Four identical members in each aircraft hold its two rotor pods inside their ducts, so 20 are needed a year. Each joins two metal spigots of 27.8 mm diameter, whose shoulders face each other 238 mm apart; the spigots are at least 36 mm long. Both have M4 tapped holes on opposite sides, 26 mm from the shoulder and square to the thrust. In the worst position one end is held, and 250 N of thrust acts across the member 82 mm beyond the other end, with up to 30 N m of twist. A drive shaft, 10 mm across its flats, passes through the middle of two of the four, and a fairing 38 mm thick encloses the whole.

A tube suits both the spigots and the shaft inside. Standard 32 x 2 mm tube in 6061-T6 has a 28 mm bore, which leaves 0.1 mm all round for glue, and its outside fits within the 38 mm fairing with room for a skin.

The held end is 238 + 82 = 320 mm from the thrust. The tube's section modulus is 1,331 mm³, so it sees 250 x 320 / 1,331 = 60 MPa, about a quarter of the alloy's yield strength. Twist adds 30,000 / 2,662 = 11 MPa.

The tube is sawn to 238 mm, so it meets both shoulders. Each end has a 4.1 mm cross hole, 26 mm in, for two M4 screws that back up the glue. They lie square to the thrust, on the neutral axis, where the holes cost little bending strength. Nothing else needs machining.

CAD program (CadQuery, mm):

```python
"""Spar."""

import cadquery as cq

SPAR_D, SPAR_WALL, SPAR_FROM, SPAR_TO = 32, 2, 82, 320  # the last two are the tube's ends, from the line of thrust
SPAR_L, SPAR_PIN, SPAR_PIN_HOLE = SPAR_TO - SPAR_FROM, 26, 4.1

pin_holes = (
    cq.Workplane("YZ")
    .pushPoints([(0, SPAR_PIN), (0, SPAR_L - SPAR_PIN)])
    .circle(SPAR_PIN_HOLE / 2)
    .extrude(SPAR_D, both=True)
)

spar = (
    cq.Workplane("XY")
    .circle(SPAR_D / 2)
    .circle(SPAR_D / 2 - SPAR_WALL)
    .extrude(SPAR_L)
    .cut(pin_holes)
)

result = spar
```
